This seal keeps coolant (IP67) out of a robot's shoulder, between a moulded cover and a flat machined face. It should come away with the cover.

Datum: the shoulder axis on that face; x forward, z up. The cover's edge has a round top of radius 82.7 mm, its rear at x −106.7, its front at 39.7 and its foot at z −143. A 189 mm arc joins rear and top from z −67, and a hollow 23 mm arc joins the front from z −85.

The cover's wall is 4 mm thick. Its outer 1 mm is a skirt; behind that, 2 mm remain between wall and face. The cover may warp by 0.5 mm. M4 screws stand at (0, 77.4), (34.4, −100), (19, −137.7), (−89, −137.7) and (−101.4, −100), each on a solid pad 6.5 mm wide that runs out to the edge. The wall widens inward round each pad. 800 a year.

A moulded cover is never quite flat, so the foam needs more squeeze than the warp can take away. I choose closed-cell foam 3 mm high for the 2 mm gap. It is squeezed by 1 mm, twice the 0.5 mm warp, and still seals at the worst spot.

The ring follows the cover's edge just behind the skirt and is 3 mm wide, the full width that the wall offers. At each screw it turns inward round the pad, again 3 mm wide. The screws therefore stand outside the seal: their holes need no sealing, and water in a screw well stays out of the shoulder.

The sheet is self-adhesive, so the ring is stuck into the cover on the bench and lifts off with it. All its shape lies in one plane, and a steel-rule die cuts outline and opening together.

The model, in OpenSCAD:

```openscad
/*
Shoulder gasket, not yet squeezed.

The origin lies 45 mm behind the shoulder axis and 178 mm below it; x is forward, y is up, and z runs from the cover's wall toward the machined face.
*/

$fn = 360;

J2_OUT = 45;
J2_HIGH = 345;  // the shoulder axis, above the robot's own foot
DRAFT = 1;
RIM = 4;  // a casting's rim and its cover's side wall: the gasket is stuck to the cover, and lies between the two with its whole width
COVER_GASKET = 3;
COVER_SKIRT = 1;
GASKET_WEB = 3;
PAD_WALL = 1;
CLEAR = 4.5;  // M4
SHOULDER_Z = 167;
J2_Z = J2_HIGH - SHOULDER_Z;
CHEEK_R = 84;
CHEEK_BACK_R = 190;
CHEEK_COVE = 22;
CHEEK_FRONT = 86;
CHEEK_REAR = -63;
CHEEK_SEAM = 77;
LEDGE = 34;
CHEEK_SCREW_Z = 78;
EDGE_M4 = 5.3;

function polar(centre, radius, angle) = centre + radius * [cos(angle), sin(angle)];

function lean(high, angle = DRAFT) = high * tan(angle);

// Points along an arc, without its last one.
function arc(centre, radius, from, to) =
    let (steps = ceil(abs(to - from) * $fn / 360))
    [for (i = [0 : steps - 1]) polar(centre, radius, from + (to - from) * i / steps)];

CHEEK_IN = lean(CHEEK_SEAM) + EDGE_M4;
// x, y and the direction of the nearest edge
CHEEK_SPOTS = [
    [J2_OUT, J2_Z + CHEEK_R - CHEEK_IN, 90],
    [CHEEK_FRONT - CHEEK_IN, CHEEK_SCREW_Z, 0],
    [64, LEDGE + 1 + EDGE_M4, -90],
    [-44, LEDGE + 1 + EDGE_M4, -90],
    [CHEEK_REAR + CHEEK_IN, CHEEK_SCREW_Z, 180]
];

wide = CLEAR + 2 * PAD_WALL;

// A slot at each screw, running from it out over the edge.
module slots(spots, length, radius) {
    for (s = spots)
        translate([s[0], s[1]])
            rotate(s[2])
                hull() {
                    circle(radius);
                    translate([length, 0]) circle(radius);
                }
}

// The inside of a rim, with a lug at each screw.
module lugged(spots, lug) {
    difference() {
        offset(delta = -RIM) children();
        slots(spots, lug, lug);
    }
}

module cheek_outline(wall, low) {
    centre = [J2_OUT, J2_Z];
    back_x = CHEEK_REAR + CHEEK_BACK_R;
    cove_x = CHEEK_FRONT + CHEEK_COVE;
    back_z = J2_Z - sqrt(pow(CHEEK_BACK_R - CHEEK_R, 2) - pow(back_x - J2_OUT, 2));
    cove_z = J2_Z - sqrt(pow(CHEEK_R + CHEEK_COVE, 2) - pow(cove_x - J2_OUT, 2));
    back = atan2(J2_Z - back_z, J2_OUT - back_x);
    chin = atan2(cove_z - J2_Z, cove_x - J2_OUT);
    polygon(concat(
        [[CHEEK_REAR + wall, low], [CHEEK_FRONT - wall, low]],
        arc([cove_x, cove_z], CHEEK_COVE + wall, 180, chin + 180),
        arc(centre, CHEEK_R - wall, chin, back),
        arc([back_x, back_z], CHEEK_BACK_R - wall, back, 180),
        [[CHEEK_REAR + wall, back_z]]
    ));
}

module cheek_rim() {
    cheek_outline(lean(CHEEK_SEAM), LEDGE + 1);
}

linear_extrude(COVER_GASKET)
    difference() {
        offset(delta = -COVER_SKIRT) cheek_rim();
        slots(CHEEK_SPOTS, 2 * wide, wide / 2);
        lugged(CHEEK_SPOTS, wide / 2 + GASKET_WEB) cheek_rim();
    }
```
